If its electronics fail, a robot's head must not wind up its cables. Three equal stops limit the turn: two stand on a fixed plate and one hangs from a turning table above it.

- Plate and table face each other 22 mm apart. The plate is 6 mm thick, the table 2 mm.
- All three sit 62 mm from the turning axis on 4.5 mm holes. The fixed ones are 102° to either side of the moving one's middle position.
- Contact must come after 92° of turn, where the switches have acted, and before 97°.
- The drive pushes with up to 4 N m.
- Each must be replaceable from the far side of its sheet.

Annual quantity: 900.

The diameter sets the angle of contact. Two 8 mm pins touch when their centres are 8 mm apart, which is 7.4° at a radius of 62 mm. The head stops at 102 − 7.4 = 94.6°, in the middle of the window.

Each pin is 18 mm long. That leaves 4 mm to the opposite sheet, and the pins overlap by 14 mm, so they cannot miss each other.

4 N m at 62 mm is 65 N. At the very tip that bends the pin with 1,170 N mm. The section is 8 mm with a 4 mm hole and sees about 25 MPa.

An M4 thread runs right through, so either end can be the foot and one screw through the sheet holds it. Free-cutting steel turns and taps quickly from bar. Both ends get a small chamfer and the pin is blackened.

The part in CadQuery (millimetres):

```python
"""Stop pin."""

import cadquery as cq

STOP_D = 8
STOP_L = 18


def turned(profile):
    """A piece of revolution about z, from its half section (r, z)."""
    return cq.Workplane("XZ").polyline(profile).close().revolve(360, (0, 0), (0, 1))


def sleeve(bore, d, length, edge=0.3):
    return [
        (bore / 2, edge),
        (bore / 2 + edge, 0),
        (d / 2 - edge, 0),
        (d / 2, edge),
        (d / 2, length - edge),
        (d / 2 - edge, length),
        (bore / 2 + edge, length),
        (bore / 2, length - edge),
    ]


STOP_PIN = sleeve(4, STOP_D, STOP_L)


def make_stop_pin():
    return turned(STOP_PIN)


result = make_stop_pin()
```
